- Keeps a brittle ring magnet on a piston and shields it from the end-stop blow.
- Datum: a step on the piston's hub, bearing from the neck out to 11.25 mm diameter. The neck above it is 9.9 mm across.
- Magnet: 18 × 12 × 5 mm, bonded; its top lies 0.1 mm below the step and must not be loaded.
- Above: a rubber ring 19 mm across, which lands on a face that starts at 14.2 mm diameter. Force 188 N.
- Cylinder bore: 20 mm; air has to pass round the edge.
- Switches outside the cylinder read the magnet, so its field must not be diverted.
- One per gripper, 2,000 a year.

The blow arrives outside the step that carries it, so this washer tends to bend into a cone. With 188 N at a mean radius of 8.3 mm and support at 5.6 mm, the moment is 188 × 2.7/2π = 81 N mm per radian. At 1.5 mm thickness the bore's edge sees 6 × 81/(1.5² × 5.1 × ln(9.5/5.1)) = 68 MPa. The rim moves about 0.01 mm, far less than the 0.1 mm gap, so the magnet stays unloaded.

Stainless 304 is chosen because it is practically non-magnetic; plain steel would draw the field away from the switches.

The outside is 19 mm, backing the whole rubber ring and leaving 0.5 mm for air. The bore is 10.2 mm, which slips over the neck and still rests on the step. The holder is glued there.

A laser cuts it from sheet without a tool, which suits 2,000 a year, and tumbling takes off the burr.

CAD program (CadQuery, mm):

```python
"""Magnet holder."""

import cadquery as cq

BUMPER_D = 19
HOLDER_D, HOLDER_BORE, HOLDER_T = BUMPER_D, 10.2, 1.5


holder = (
    cq.Workplane("XY")
    .circle(HOLDER_D / 2)
    .circle(HOLDER_BORE / 2)
    .extrude(HOLDER_T)
)

result = holder
```
